Grease nipples on a log grapple's moving joints get knocked off by branches. Each needs a shield that stays on for good.

The nipple stands square on a steel sleeve of 48 mm outside diameter, the shortest of which is 51 mm long, and rises 10.5 mm above the sleeve's surface. It must still take a grease gun's coupler, 15 mm across, pushed on straight, and a socket to change it. Blows come from every side. Mud must be easy to wipe out. The sleeve is structural steel and is welded to its neighbours before painting. We need 800 a year, four per grapple.

Blows from every side ask for a closed collar, and a short piece of tube is the cheapest one. I take 25 mm tube with a 3 mm wall. Its 19 mm bore leaves 2 mm round the coupler and lets a rag in.

The rim stands 15 mm above the sleeve's crown, 4.5 mm higher than the nipple, so a branch lying across it touches only the guard. Much higher, and the coupler would be hard to seat.

The foot is milled to a 24 mm radius, which sits on the sleeve without gaps, so a small fillet all round is enough. The steel is S355, which welds to the sleeve without special care. The piece is sawn, saddled at one end and left plain at the other.

CAD program (CadQuery, mm):

```python
"""Nipple guard. The origin is on the sleeve's axis, which runs along x; z points out along the nipple, and the sleeve's crown is at z = 24."""

import cadquery as cq

SLEEVE_D = 48
GUARD_D, GUARD_WALL, GUARD_TOP = 25, 3, 39

blank = (
    cq.Workplane("XY")
    .circle(GUARD_D / 2)
    .circle(GUARD_D / 2 - GUARD_WALL)
    .extrude(GUARD_TOP)
)
sleeve = cq.Workplane("YZ").circle(SLEEVE_D / 2).extrude(GUARD_D, both=True)

result = blank.cut(sleeve)
```
